- Gives a screw something to hold in a foam-filled float of an underwater vehicle; two to a float, 320 a year.
- Measured from the float's axis: the skin is an ASA tube, 58 mm outside with a 1 mm wall, and has a 12 mm hole. The foam behind it has a 12 mm hole down to 4.9 from the axis.
- The frame's arm seats on the skin. Opposite the hole it has a recess 16 wide, whose floor is 31.3 from the axis.
- An M4 screw comes through that floor, and its tip reaches 18.5 from the axis.
- Load: up to 100 N along the screw, when someone grabs the float.
- The sea at 150 m, 1.5 MPa, must not find a way into the foam through the thread.

Foam cannot hold a thread, so the load has to be spread by glue. I turn a plain plug from ASA, the skin's own material, so that one adhesive suits both and the two swell alike.

It is 11.9 across, for a thin glue line in the 12 mm holes, and 26 long. Some 23 of that lies in the foam: 100 / (π x 11.9 x 23) = 0.12 MPa on the bond.

The outer end stands 2 proud of the skin and stops 0.3 short of the recess floor. The screw therefore pulls the float on to its seat, not the boss on to the arm.

The thread is blind, drilled 16 deep and tapped for 14, and the screw uses 12.5. The 10 of solid plastic below keeps water out of the foam. A small chamfer leads the plug in.

The model, in OpenSCAD:

```openscad
// Float boss. The origin is the middle of its outer end, 31 from the float's axis; z points out of the float.

$fn = 96;

slip = 0.1;  // play of a spigot in its bore
boss_d = 12;
boss_l = 26;
boss_hole = [16, 14];  // depths of drill and M4 thread
float_boss = [[boss_d - 1.1, -boss_l], [boss_d - slip, 0.5 - boss_l], [boss_d - slip, 0]];

eps = 0.01;

// A solid of revolution from an outline of [diameter, z].
module turn(outline) {
    rotate_extrude()
        polygon([
            [0, outline[0][1]],
            for (p = outline) [p[0] / 2, p[1]],
            [0, outline[len(outline) - 1][1]]
        ]);
}

// A hole down from the origin; a tapped one is drawn at its major diameter as deep as the thread.
module drill(d, depth, thread, thread_depth) {
    translate([0, 0, -depth])
        cylinder(d = d, h = depth + eps);
    translate([0, 0, -thread_depth])
        cylinder(d = thread, h = thread_depth + eps);
}

difference() {
    turn(float_boss);
    drill(3.3, boss_hole[0], 4, boss_hole[1]);
}
```
